Behind a servo motor's body, the shaft's tail and its angle sensor need a lid that keeps out dust and water jets (IP65) and comes off for service. Distances are rearwards from the body's joint face; x and y are from the shaft axis.

The lid meets:
- a flat face 70 square, with a pilot 61.96 across and 5 long;
- four M3 threads, 6 deep, at (±20.5, 29.5) and (±29.5, -20.5);
- a 3 mm dowel, 4 proud, at (17.5, -30.3).

It clears:
- the turning shaft, whose end is at 32, and its nut, 15 across, ending at 30;
- the sensor, 34 across as far as 19, and its clamps and screws, within 54 across as far as 15.

It must go on one way only, and may reach back 45 at most. It carries no load beyond handling. We need 3,000 a year.

A thin closed shell with many small details suits die casting, here in A380 with 3 mm walls. Sides are drafted 1° outside and 1.2° inside.

The end is a dome of 90 radius, 40 from the joint. Its inside lies 37 back, which leaves 5 to the shaft's end. The side walls stand outside the pilot's circle, so four pads are bored to 62 and centre the cover.

The joint face is rebated 0.8, leaving a lip 1.3 wide. The lip seats metal on metal, so a 1 mm gasket inside it is always squeezed 20 %, however hard the screws are pulled.

The screws sit in wells whose floors are 11 from the joint. An M3 x 16 then has 5 mm of thread in the body. One boss takes the dowel in a 3.03 hole. Another boss, a quarter turn away, lands on the dowel if the cover is a quarter turn out one way; in any other wrong position a screw's boss lands on it. The dimples and grooves outside carry no function.

CAD program (build123d, mm):

```python
"""Rear cover. The joint face is at z = 0, and the cover reaches back along -z."""

import math
from build123d import *

FRAME = 70
CORNER = 7
COVER_L = 40
GROOVE_PITCH = 12.7
GROOVES = 5  # on each side
GROOVE_R = 2
GROOVE_DEPTH = 0.5
DRAFT = 1
CORE_DRAFT = 2
COVER_STOCK = 0.6
CAST_R = 1.5
LEAD_IN = 0.5
SIDES = (0, 90, 180, 270)
PILOT_L = 5
MAIN_BORE = 62
TIE_CIRCLE = 70
DOWEL_ANGLE = -60
DOWEL_SLIP = 3.03
DOWEL_DEPTH = 5.5
POINT = 118
DOME_R = 90
DOME_EDGE = 0.8
COVER_WALL, COVER_DRAFT = 3, 1.2
COVER_BOSS_D, DOWEL_BOSS_D, PAD_W = 9.6, 6.5, 6
LIP, REBATE = 1.3, 0.8  # the lip seats on the body and sets the gasket's squeeze
DIMPLES, DIMPLE_R, DIMPLE_DEPTH = 5, 1.8, 0.6
SHORT_GROOVE_START, SHORT_GROOVE_SLOPE = 7, 2.3
WELL_D, WELL_FLOOR, COVER_HOLE = 6.35, 11, 3.4
COVER_SCREWS = [(20.5, 29.5), (-20.5, 29.5), (29.5, -20.5), (-29.5, -20.5)]
HIGH = (Align.CENTER, Align.CENTER, Align.MAX)


def tan(angle):
    return math.tan(math.radians(angle))


def polar(radius, angle):
    return radius * math.cos(math.radians(angle)), radius * math.sin(math.radians(angle))


DOWEL = polar(TIE_CIRCLE / 2, DOWEL_ANGLE)  # the dowel in the body's joint face
COVER_STOP = polar(TIE_CIRCLE / 2, DOWEL_ANGLE + 90)  # this boss lands on the dowel if the cover is a quarter turn out
GROOVE_ROW = [GROOVE_PITCH * (k - GROOVES // 2) for k in range(GROOVES)]


def section(*corners):
    """Half a section to revolve about z: corners (diameter, z), or (diameter, z, fillet)."""
    with BuildSketch(Plane.XZ) as half:
        Polygon(*[(c[0] / 2, c[1]) for c in corners], align=None)
        for d, z, radius in (c for c in corners if len(c) == 3):
            fillet(half.vertices().sort_by_distance((d / 2, z, 0))[0], radius)
    return half.sketch


def blind_hole(d, depth):
    """A drilled hole that goes down from z = 0 and ends in the drill's point."""
    with BuildPart() as hole:
        revolve(section((0, 0), (d, 0), (d, -depth), (0, -depth - d / 2 / tan(POINT / 2))), Axis.Z)
    return hole.part


def dowel_hole(d):
    with BuildPart() as hole:
        add(blind_hole(d, DOWEL_DEPTH))
        Cone(d / 2, d / 2 + 0.3, 0.3, align=HIGH)
    return hole.part


def on_front(z, points):
    return [Location((x, y, z)) for x, y in points]


def on_rear(z, points):
    return [Location((x, y, z), (180, 0, 0)) for x, y in points]


def grooves(sides, across, length, slope=0, depth=GROOVE_DEPTH, start=0):
    """Cutters for the lengthwise grooves: depth deep at z = start, sinking by slope as they run on for length."""
    way = math.copysign(1, length)
    with BuildPart() as cutters:
        with Locations(*[Rot(0, 0, side) * Pos(FRAME / 2 + GROOVE_R - depth, y, start) * Rot(0, -way * slope, 0) * Pos(0, 0, length / 2) for side in sides for y in across]):
            Cylinder(GROOVE_R, abs(length) + 2)
    return cutters.part


def core_pin(d, depth):
    """A cored hole below z = 0, d across at its mouth."""
    with BuildPart() as pin:
        Cone(d / 2 - depth * tan(CORE_DRAFT), d / 2, depth, align=HIGH)
    return pin.part


DOME_CENTRE = DOME_R - COVER_L
COVER_SEAT_L = PILOT_L + 1
COVER_BORE = [(MAIN_BORE + 2 * (REBATE + LEAD_IN), 0), (MAIN_BORE, -REBATE - LEAD_IN), (MAIN_BORE, -COVER_SEAT_L)]


def dome_z(x, y, radius=DOME_R):
    return DOME_CENTRE - math.sqrt(radius**2 - x * x - y * y)


def inset(by):
    """The frame's outline, drawn in all round."""
    with BuildSketch() as outline:
        RectangleRounded(FRAME - 2 * by, FRAME - 2 * by, CORNER - by)
    return outline.sketch


def cover_opening(wall):
    """What the cover's walls and bosses leave free."""
    with BuildSketch() as opening:
        add(inset(wall))
        for (x, y), d in (*[(at, COVER_BOSS_D) for at in COVER_SCREWS], (DOWEL, DOWEL_BOSS_D), (COVER_STOP, DOWEL_BOSS_D)):
            upright = abs(y) > abs(x)
            with Locations((x, y + math.copysign(d / 2, y)) if upright else (x + math.copysign(d / 2, x), y)):
                SlotCenterToCenter(d, d, rotation=90 * upright, mode=Mode.SUBTRACT)
    return opening.sketch


def cover_casting():
    grown = COVER_STOCK * tan(DRAFT)
    between = [y + GROOVE_PITCH / 2 for y in GROOVE_ROW[:-1]]
    grid = [GROOVE_PITCH * (k - DIMPLES // 2) for k in range(DIMPLES)]
    with BuildPart() as room:
        with BuildSketch(Plane.XY.offset(COVER_STOCK)) as opening:
            add(cover_opening(COVER_WALL))
            with PolarLocations(MAIN_BORE / 2 - COVER_STOCK + PAD_W / 2, 4):
                Circle(PAD_W / 2, mode=Mode.SUBTRACT)  # pads that the pilot centres on
            on_wall = lambda v: math.isclose(max(abs(v.X), abs(v.Y)), FRAME / 2 - COVER_WALL) and min(abs(v.X), abs(v.Y)) < FRAME / 2 - CORNER - 1
            fillet(opening.vertices().filter_by(on_wall), CAST_R)
        extrude(amount=-COVER_L - 2, taper=COVER_DRAFT)
        with Locations((0, 0, DOME_CENTRE)):
            Sphere(DOME_R - COVER_WALL, rotation=(0, -90, 0), mode=Mode.INTERSECT)
        fillet(room.faces().filter_by(GeomType.SPHERE).edges(), 0.55)
    with BuildPart() as casting:
        with BuildSketch(Plane.XY.offset(COVER_STOCK)):
            RectangleRounded(FRAME + 2 * grown, FRAME + 2 * grown, CORNER + grown)
        extrude(amount=-COVER_L - 2, taper=DRAFT)
        with Locations((0, 0, DOME_CENTRE)):
            Sphere(DOME_R, rotation=(0, -90, 0), mode=Mode.INTERSECT)
        fillet(casting.faces().filter_by(GeomType.SPHERE).edges(), DOME_EDGE)
        add(grooves(SIDES, GROOVE_ROW, -COVER_L, DRAFT), mode=Mode.SUBTRACT)
        add(grooves(SIDES, between, -COVER_L, SHORT_GROOVE_SLOPE, SHORT_GROOVE_START * tan(DRAFT), -SHORT_GROOVE_START), mode=Mode.SUBTRACT)
        out = (DOME_R + DIMPLE_R - DIMPLE_DEPTH) / DOME_R
        with Locations(*[(x * out, y * out, DOME_CENTRE + (dome_z(x, y) - DOME_CENTRE) * out) for x in grid for y in grid]):
            Sphere(DIMPLE_R, rotation=(0, 90, 0), mode=Mode.SUBTRACT)
        add(room.part, mode=Mode.SUBTRACT)
        with Locations(*on_rear(-COVER_L, COVER_SCREWS)):
            add(core_pin(WELL_D, COVER_L - WELL_FLOOR - COVER_STOCK), mode=Mode.SUBTRACT)
        with Locations(*on_front(COVER_STOCK, COVER_SCREWS)):
            add(core_pin(COVER_HOLE - 0.3, WELL_FLOOR - 2), mode=Mode.SUBTRACT)
    return casting.part


with BuildPart() as cover:
    add(cover_casting())
    split(bisect_by=Plane.XY, keep=Keep.BOTTOM)
    revolve(section((0, 0), *COVER_BORE, (0, -COVER_SEAT_L)), Axis.Z, mode=Mode.SUBTRACT)
    with Locations(*on_rear(-COVER_L, COVER_SCREWS)):
        CounterBoreHole(COVER_HOLE / 2, WELL_D / 2, COVER_L - WELL_FLOOR, COVER_L)
    extrude(inset(LIP), amount=-REBATE, mode=Mode.SUBTRACT)
    with Locations(*on_front(-REBATE, [DOWEL])):
        add(dowel_hole(DOWEL_SLIP), mode=Mode.SUBTRACT)

result = cover.part
```
